- Front cross-member of a bench pipetting robot. It joins two side frames, carries the worktable's front edge and marks the 45 deck positions, 25 mm apart about the centre.
- Datum: x from machine centre, y rearward from the front panel's rear face, z from the bench.
- Side frames: inner faces at x = ±640, with 5.5 mm holes at (y, z) = (10, 26.5) and (38.5, 55). Their front edge runs (-2, 88), (-16, 69), (-16, 20); finish flush with it.
- Worktable: 3 mm thick, top at z = 88, front edge at y = 20.5, M3 screws at x = ±600, y = 33.
- Two M12 x 1 keys, 16 mm deep, at x = 572 and 617, z = 46. Two M8 x 1 earth sockets at x = -610 and -628, z = 38. Leads arrive from behind through a 20 mm grommet at x = 572, z = 36.
- Loaded carriers of about 25 N slide over it.
- Wiped with 70% ethanol. 300 a year.

The section is the same from frame to frame, so I extrude it in 6063-T6 and saw it to 1,280 mm. Two screw ports are part of the section, and their ends are tapped M5 for the frame screws, so no end brackets are needed. The ports grow from the floor and the rear wall, which leaves the space behind the keys free.

The top has two levels. The worktable lies on a seat at z = 85. In front of it a 22 mm land stands at z = 88, level with the table, so a carrier slides out without meeting a step.

The front slopes back 36° from vertical between land and face. A standing user looks down on this slope, so it carries the scale: 45 spots, 3 mm across and 0.5 mm deep.

Walls are 4 mm. That gives the M3 table screws 4 / 0.5 = 8 turns of thread. The key and socket holes are in the front wall, and the lead hole is in the rear one.

CAD program (CadQuery, mm):

```python
"""Fascia."""

import cadquery as cq

SIDES = (-1, 1)
PITCH = 0.8  # M5
INNER = 640
FOOT_H = 20
DECK = 88
TABLE_T = 3
FASCIA_Y = -16
FASCIA_FACE = [(-2, DECK), (FASCIA_Y, 69), (FASCIA_Y, FOOT_H)]
FASCIA_PORTS = [(10, 26.5), (38.5, 55)]
GRID = 25
POSITIONS = 45
TABLE_SCREWS = [(s * 600, 33) for s in SIDES]
DUCT_D = 20
KEY_X = (572, 617)
KEY_Z = 46
SOCKET_X = (-628, -610)
KEY_DUCT = (KEY_X[0], 45, 36)


def hollow_beam(outline, wall, ports):
    """An extrusion between the side frames, with M5 threads in the ends of its screw ports."""
    section = cq.Workplane("YZ")
    cavity = section.polyline(outline).close().offset2D(-wall, "intersection").extrude(INNER, both=True)
    beam = (
        cq.Workplane("YZ")
        .polyline(outline)
        .close()
        .extrude(INNER, both=True)
        .cut(cavity)
        .union(cq.Workplane("YZ").pushPoints(ports).circle(5).extrude(INNER, both=True))
        .cut(cq.Workplane("YZ").pushPoints(ports).circle((5 - PITCH) / 2).extrude(INNER, both=True))
    )
    for s in SIDES:
        end = cq.Workplane("YZ", origin=(s * INNER, 0, 0))
        beam = beam.cut(end.pushPoints(ports).circle(5 / 2).extrude(-s * 14))
    return beam


seat = DECK - TABLE_T
p = hollow_beam([(45, FOOT_H), (45, seat), (20, seat), (20, DECK), *FASCIA_FACE], 4, FASCIA_PORTS)

p = p.cut(cq.Workplane("XY", origin=(0, 0, seat)).pushPoints(TABLE_SCREWS).circle(3 / 2).extrude(-4))
p = p.cut(
    cq.Workplane("XZ", origin=(0, FASCIA_Y, 0))
    .pushPoints([(x, KEY_Z) for x in KEY_X])
    .circle(12 / 2)
    .extrude(-4)
)
p = p.cut(
    cq.Workplane("XZ", origin=(0, FASCIA_Y, 0))
    .pushPoints([(x, KEY_Z - 8) for x in SOCKET_X])
    .circle(8 / 2)
    .extrude(-4)
)
p = p.cut(cq.Workplane("XZ", origin=KEY_DUCT).circle(DUCT_D / 2).extrude(4))

top, low = [cq.Vector(0, *corner) for corner in FASCIA_FACE[:2]]
slope = cq.Plane(origin=(top + low) / 2, xDir=(1, 0, 0), normal=(top - low).cross(cq.Vector(-1, 0, 0)))
marks = cq.Workplane(slope).rarray(GRID, 1, POSITIONS, 1).circle(3 / 2).extrude(-0.5)
p = p.cut(marks)  # the scale of deck positions

result = p
```
